One shaft per servo motor, 3,000 a year, running to 6,000 rpm. Positions are along the axis from the mounting face, rearward positive.

- Customer's hub: 19 k6, ending at −40, with a 6 × 25 mm key and an M6 centre thread.
- Front bearing 20 × 52 × 15, from 7 to 22. It fixes the shaft both ways.
- Rotor core, bore 24, from 45 to 180, pushed on from the rear; key 4 × 4 × 120, centred at 112.5.
- Rear bearing, bore 15, from 196 to 207, then a loose spacer of 15 mm bore to 215.
- Resolver rotor, bore 12.5, from 215 to 243; key 3 × 3 × 16, centred at 227. A 1 mm washer and an M12 × 1 nut 6 mm high clamp it, with the spacer and the bearing ring.

Loads: 500 N radial at −20, 150 N axial, 18 N m peak.

Parts go on from both ends, so the diameters fall away from one 27 mm collar between front bearing and core. The shaft is turned from 42CrMo4, and its seats are ground: 19.01 at the hub, 20.01 and 15.01 at the bearings. The core's seat is knurled, 24.04 mm across, for a press fit.

The collar stops the front bearing from behind, and a circlip groove 19 mm across holds it in front. That groove is the weak spot in bending: 500 N × 27 mm gives 20 MPa, and even several times that at its corners suits this steel. At the hub's keyway, 18 N m on the 15.5 mm left across it is about 25 MPa in shear.

A 20 mm neck gives the rear bearing its shoulder at 196, against which the nut clamps everything. The 15 mm seat stops at 214, 1 mm short of the resolver's hub, so the hub bears on the spacer. All three keyways lie in one line.

The grinding needs a 60° centre at the drive end too. With only a 90° countersink on the M6 hole, 6.6 mm across and 0.3 mm deep, the centre would ride on the thread's edge. So the hole has a 60° cone ahead of the thread, 9.6 mm across at the end face and narrowing to 6.4 mm at 2.8 mm deep, as in DIN 332 form D. A 6.4 mm recess runs on to 5 mm deep, where the centre's point is only 3.8 mm thick and clears the thread's 5 mm bore. That leaves 11 mm of thread.

CAD program (CadQuery, mm):

```python
"""Shaft. z = 0 is level with the mounting face."""

import math
import cadquery as cq

BREAK = 0.5  # lead-in of bores, spigots and shoulders
PITCH = {2.5: 0.45, 3: 0.5, 4: 0.7, 6: 1}
FRONT_BEARING = (20, 52, 15, 30.4)  # 6304-2RS: bore, outside, width, inner ring
FRONT_BEARING_AT = 7
REAR_BEARING = (15, 35, 11, 21.4)  # 6202-2Z
REAR_BEARING_AT = 196
STACK_AT = 50
STACK_L = 125
CORE_BORE = 24
CORE_PRESS = 0.04
CORE_KEY = dict(w=4, long=120, depth=2.5, hub=1.8, at=STACK_AT + STACK_L / 2)  # section and depths to DIN 6885
BALANCE_T = 5
RESOLVER_AT = 214
RESOLVER_L = 26
RESOLVER_BORE = 12.5
RESOLVER_INSET = 1
RESOLVER_ROTOR_L = 28
RESOLVER_KEY = dict(w=3, long=16, depth=1.8, hub=1.4, at=RESOLVER_AT + RESOLVER_L / 2)  # DIN 6885 A
END_D, END_L, END_CHAMFER, SHOULDER_AT = 19, 40, 1, -2.5
KEYWAY_W = 6
KEYWAY_L = 25
KEYWAY_DEPTH = 3.5
KEYWAY_FROM = 3
END_THREAD, END_THREAD_L, END_THREAD_DRILL = 6, 16, 20
END_CENTRE = (9.6, 6.4, 5)  # DIN 332 D, for grinding: 60-degree cone across the end face, recess ahead of the thread, depth of the recess
COLLAR_D, NECK_D, SEAT_OVER = 27, 20, 0.01  # the end is k6, the bearing seats are k5
NUT_THREAD = 12
RELIEF_D = 10.4
RELIEF_W = 2
SHAFT_END_AT = 251.5
CENTRE_D = 4
FRONT_CLIP = dict(groove=19, slot=1.3, t=1.2, back=2.6, lug=4, wide=4, gap=3.6, hole=2)  # DIN 471 20 x 1.2
COLLAR_AT, CORE_AT, NECK_AT = FRONT_BEARING_AT + FRONT_BEARING[2], STACK_AT - BALANCE_T, STACK_AT + STACK_L + BALANCE_T + 3
HUB_AT, HUB_PLAY, HUB_CLEAR = RESOLVER_AT + RESOLVER_INSET, 0.02, 1
THREAD_AT = HUB_AT + RESOLVER_ROTOR_L - BREAK
SHAFT_STEPS = {  # diameter, from, to, and the chamfer (across, along) at the end that faces away from the collar
    "end": (END_D + SEAT_OVER, -END_L, SHOULDER_AT, (END_CHAMFER, END_CHAMFER)),
    "front bearing": (FRONT_BEARING[0] + SEAT_OVER, SHOULDER_AT, COLLAR_AT, (0.1, 0.4)),
    "collar": (COLLAR_D, COLLAR_AT, CORE_AT, (BREAK, BREAK)),
    "core": (CORE_BORE + CORE_PRESS, CORE_AT, NECK_AT, (BREAK, 2)),  # knurled lengthwise
    "neck": (NECK_D, NECK_AT, REAR_BEARING_AT, (0.3, 0.3)),
    "rear bearing": (REAR_BEARING[0] + SEAT_OVER, REAR_BEARING_AT, HUB_AT - HUB_CLEAR, (0.3, 0.3)),
    "resolver": (RESOLVER_BORE - HUB_PLAY, HUB_AT - HUB_CLEAR, THREAD_AT - RELIEF_W, (0.2, 0.3)),
    "thread": (NUT_THREAD, THREAD_AT, SHAFT_END_AT, (0.8, 0.8)),
}
DRIVE_STEPS, TAIL_STEPS = ("end", "front bearing", "collar"), ("thread", "resolver", "rear bearing", "neck", "core")
SHAFT_GROOVES = {  # diameter, from, to
    "front": (FRONT_CLIP["groove"], FRONT_BEARING_AT - FRONT_CLIP["slot"], FRONT_BEARING_AT),
    "relief": (RELIEF_D, THREAD_AT - RELIEF_W, THREAD_AT),
}
KEYWAYS = {"end": dict(w=KEYWAY_W, long=KEYWAY_L, depth=KEYWAY_DEPTH, at=KEYWAY_FROM + KEYWAY_L / 2 - END_L), "core": CORE_KEY, "resolver": RESOLVER_KEY}  # all in one line


def lean(length, angle):
    return length * math.tan(math.radians(angle))


def turned(points):
    """The solid that an outline of (radius, z) sweeps about z."""
    return cq.Workplane("XZ").polyline(points).close().revolve(360, (0, 0, 0), (0, 1, 0))


def drilled(d, depth, tap, tap_depth, centre):
    """The room of a blind hole from z = 0 downward: drill with its point, thread at its major diameter, 60-degree centre with its recess."""
    across, recess, end = centre
    return turned([
        (0, 0),
        (across / 2, 0),
        (recess / 2, -lean((across - recess) / 2, 60)),
        (recess / 2, -end),
        (tap / 2, -end),
        (tap / 2, -tap_depth),
        (d / 2, -tap_depth),
        (d / 2, -depth),
        (0, -depth - lean(d / 2, 20)),
    ])


def keyway_floor(step):
    """The floor of the keyway in that step of the shaft; its x runs along the shaft."""
    return cq.Plane(
        origin=(SHAFT_STEPS[step][0] / 2 - KEYWAYS[step]["depth"], 0, KEYWAYS[step]["at"]),
        xDir=(0, 0, 1),
        normal=(1, 0, 0),
    )


def shaft_outline(names, way):
    """(radius, z) over the steps named, from one end toward the collar."""
    points = []
    for name in names:
        d, start, end, (across, along) = SHAFT_STEPS[name]
        near, far = (start, end)[::way]
        points += [(d / 2 - across, near), (d / 2, near + way * along), (d / 2, far)]
    return points


shaft = turned([(0, -END_L), *shaft_outline(DRIVE_STEPS, 1), *shaft_outline(TAIL_STEPS, -1)[::-1], (0, SHAFT_END_AT)])
for d, start, end in SHAFT_GROOVES.values():
    shaft = shaft.cut(turned([(d / 2, start), (COLLAR_D, start), (COLLAR_D, end), (d / 2, end)]))

end_hole = drilled(END_THREAD - PITCH[END_THREAD], END_THREAD_DRILL, END_THREAD, END_THREAD_L, END_CENTRE)
shaft = shaft.cut(end_hole.rotate((0, 0, 0), (1, 0, 0), 180).translate((0, 0, -END_L)))

tail_centre = turned([(0, 0), (CENTRE_D / 2, 0), (0, -CENTRE_D / 2 / math.tan(math.radians(30)))])
shaft = shaft.cut(tail_centre.translate((0, 0, SHAFT_END_AT)))

for step, keyway in KEYWAYS.items():
    shaft = shaft.cut(
        cq.Workplane(keyway_floor(step))
        .slot2D(keyway["long"], keyway["w"])
        .extrude(keyway["depth"] + BREAK)
    )

result = shaft
```
